Behind a robot's turning base, something must carry the cable loom and hold the customer's air hose clear of the arm. Measure from the axis of rotation, straight back, with x to the side. The base offers a flat seat 30.6 mm wide, from 46.5 to 112 mm back, with M5 threads at 55 and 71 mm. It is a milled pocket, open at the rear, and its two inner corners have a radius of 5 mm. The loom's bracket has a flat 50 × 70 mm base, centred 172 mm back and 60 mm to the side and turned 145°. Two M6 screws hold it from above, at (62.8, 148.1) and (57.2, 195.9). The hose bundle, up to 20 mm thick, is to be held 320 mm back and may pull down with 100 N. All of it swings with the base at up to 140°/s, indoors. We need 300 a year.

All three jobs lie in one plane, so one flat plate does them. It is laser cut from 5 mm S355, with no bend and no weld.

The strip is 30 mm wide to fit the seat. The hose's 100 N acts 208 mm beyond the seat's edge: 20,800 N mm on 125 mm³ is 166 MPa, under half the yield strength. The end sags about 4.5 mm, which a hose doesn't mind. At 3 mm thick the same pull would give 460 MPa and bend it for good.

A wing grows out of one side under the loom's bracket and follows its base. The two M6 threads are tapped straight into the plate, so nobody has to hold nuts underneath. The end widens to a Ø46 eye with a Ø22 hole for the hose. Hands come near these edges, so the plate is tumbled before painting.

The model, in CadQuery:

```python
"""Cable strip."""

import cadquery as cq

CLEAR = {3: 3.4, 4: 4.5, 5: 5.5, 6: 6.6, 8: 9, 10: 11, 16: 18}


def corners(u, v):
    return [(a * u, b * v) for a, b in ((1, 1), (-1, 1), (-1, -1), (1, -1))]


STRIP_W = 30
STRIP_T = 5
STRIP_FROM = 47
STRIP_BOLTS = [(0, 55), (0, 71)]
DOG_EAR_Y = 112
STRIP_END, PADDLE_D, PADDLE_HOLE = 320, 46, 22  # the paddle carries the user's hose, and bears 100 N
CHANNEL = (50, 70, 50)
CHANNEL_AT = (60, 172)
CHANNEL_TURN = 145
CHANNEL_SEAT = cq.Location((*CHANNEL_AT, STRIP_T), (0, 0, CHANNEL_TURN))
CHANNEL_HOLES = corners(16, 18)[1::2]
CHANNEL_BOLT = 6


def on_wing(points):
    return [(CHANNEL_SEAT * cq.Location((*p, 0))).toTuple()[0][:2] for p in points]


_, near, *far = on_wing(corners(CHANNEL[0] / 2, CHANNEL[1] / 2))
wing = (
    cq.Workplane("XY")
    .polyline([(0, DOG_EAR_Y + 2), near, *far, (0, DOG_EAR_Y + STRIP_W)])
    .close()
    .extrude(STRIP_T)
    .edges("|Z and (not <X)")
    .fillet(3)
)

paddle = cq.Workplane("XY").center(0, STRIP_END).circle(PADDLE_D / 2).extrude(STRIP_T)

strip = (
    cq.Workplane("XY", origin=(0, STRIP_FROM, 0))
    .box(STRIP_W, STRIP_END - STRIP_FROM, STRIP_T, centered=(True, False, False))
    .edges("|Z and <Y")
    .fillet(5)
    .union(wing)
    .union(paddle)
)

strip = (
    strip.faces(">Z")
    .workplane(origin=(0, 0, STRIP_T))
    .pushPoints([(0, STRIP_END)])
    .hole(PADDLE_HOLE)
    .faces(">Z")
    .workplane(origin=(0, 0, STRIP_T))
    .pushPoints(STRIP_BOLTS)
    .hole(CLEAR[5])
    .faces(">Z")
    .workplane(origin=(0, 0, STRIP_T))
    .pushPoints(on_wing(CHANNEL_HOLES))
    .hole(CHANNEL_BOLT)
)

result = strip
```
